The bell is the top of an outrunner motor's rotor. It links a ring of magnets to the shaft and carries the propeller. Heights are in mm above the motor's mounting face.

- The steel shaft has a 5.53 mm seat from 12.7 to 16.2, above a 7 mm collar. The joint is permanent.
- A steel ring, 28 mm outside and 25.4 mm inside, hangs below with its top at 10.8, glued to the bell. It must run true.
- Fourteen magnets, 4.2 mm wide and 1.5 mm thick, are glued inside that ring at equal spacing, with their tops at 10.
- The stator's coils reach up to 11, within 10 mm of the axis. Its core, 22 mm across, reaches up to 9.8.
- The propeller's 14 mm hub sits on top at 17.
- Torque is up to 0.125 N m at 25,000 rpm.
- The coils are cooled only by air that passes through the motor.
- 4,000 a year, light and balanced.

The press fit picks the alloy. An interference of 0.03 mm in a 5.5 mm bore, with a 9 mm hub round it, puts about 310 MPa of hoop stress at the bore. 6061 would yield there; 7075-T6 holds.

A 25.38 mm spigot below the rim centres the steel ring with 0.02 mm of play. Its lower 1.2 mm are cut into a comb of fourteen gaps, each 4.4 mm wide. A 4.2 mm magnet drops in with 0.2 mm for glue, so spacing needs no jig.

Inside, the ceiling is at 14.6 mm, well above the coils. Nine windows round the shoulder let air through, with bevelled upper edges. The spokes between them narrow to about 1 mm at the rim; peak torque puts only about 1 N on each. The propeller seat is 14.6 mm across.

Round faces are turned for true running, then the windows and comb are milled.

CAD program (build123d, mm):

```python
"""Bell."""

from build123d import *

MOTOR_D = 28
TUBE_TOP = 11.6
RING_Z, RING_H = 3.6, 7.2
RING_WALL = 1.3  # carries the magnets' flux below the steel's knee
RING_BORE = MOTOR_D - 2 * RING_WALL
POLES = 14
MAGNET_W = 4.2
MAGNET_PLAY = 0.2  # of a magnet between two teeth of the comb, filled by its glue
COMB_H, RING_PLAY = 1.2, 0.02  # the spigot's teeth space the magnets and centre the ring
BELL_Z = RING_Z + RING_H
SPIGOT_H, BELL_RIM_Z, BELL_TOP_Z, BELL_TOP_D = 0.8, 11.5, 15.6, 25.2
BELL_ROOM_D, BELL_CEILING, BELL_HUB_D = 23.6, 14.6, 9
SEAT_Z, SEAT_D, SEAT_STEP = 17, 14.6, 0.7
SPOKES, WINDOW_BEVEL_Z = 9, 15.3  # the windows' upper edges are bevelled from this height
BELL_WINDOW = [(11, -2.8, 1.3), (15, -5.4, 0), (15, 5.4, 0), (11, 2.8, 1.3), (11.5, 0, 7)]
SHIM_T = 0.3
COLLAR_H = 0.8
BELL_BORE = 5.5
COLLAR_Z = TUBE_TOP + SHIM_T


def outline(corners):
    """A closed sketch through (x, y, corner radius)."""
    with BuildSketch() as sketch:
        Polygon(*[c[:2] for c in corners], align=None)
        for x, y, r in corners:
            if r:
                fillet(sketch.vertices().sort_by_distance((x, y, 0))[0], r)
    return sketch.sketch


def section(points):
    """Half section (radius, z) of a round piece."""
    with BuildSketch(Plane.XZ) as sketch:
        Polygon(*points, align=None)
    return sketch.sketch


def magnet_pocket():
    """The gap between two teeth of the bell's comb, run out at both ends."""
    with BuildSketch() as pocket:
        with Locations((RING_BORE / 2 - 1, 0)):
            RectangleRounded(7, MAGNET_W + MAGNET_PLAY, 1.7)
    return pocket.sketch


hub_z, comb_z, spigot, lead = COLLAR_Z + COLLAR_H, BELL_Z - SPIGOT_H - COMB_H, (RING_BORE - RING_PLAY) / 2, 0.3
with BuildPart() as bevel:
    with BuildSketch(Plane.XY.offset(WINDOW_BEVEL_Z)):
        add(outline(BELL_WINDOW))
    extrude(amount=1, taper=-45)
with BuildPart() as bell:
    revolve(section([(BELL_BORE / 2 + lead, hub_z), (BELL_HUB_D / 2, hub_z), (BELL_HUB_D / 2, BELL_CEILING), (BELL_ROOM_D / 2, BELL_CEILING),
                     (BELL_ROOM_D / 2, comb_z), (spigot, comb_z), (spigot, BELL_Z),
                     (MOTOR_D / 2, BELL_Z), (MOTOR_D / 2, BELL_RIM_Z), (BELL_TOP_D / 2, BELL_TOP_Z), (SEAT_D / 2, SEAT_Z - SEAT_STEP),
                     (SEAT_D / 2, SEAT_Z - lead), (SEAT_D / 2 - lead, SEAT_Z), (BELL_BORE / 2, SEAT_Z), (BELL_BORE / 2, hub_z + lead)]), Axis.Z)
    with BuildSketch(Plane.XY.offset(BELL_RIM_Z)):
        with PolarLocations(0, SPOKES):
            add(outline(BELL_WINDOW))
    extrude(amount=SEAT_Z - BELL_RIM_Z, mode=Mode.SUBTRACT)
    with PolarLocations(0, SPOKES):
        add(bevel.part, mode=Mode.SUBTRACT)
    with BuildSketch(Plane.XY.offset(comb_z)):
        with PolarLocations(0, POLES):
            add(magnet_pocket())
    extrude(amount=COMB_H, mode=Mode.SUBTRACT)

result = bell.part
```
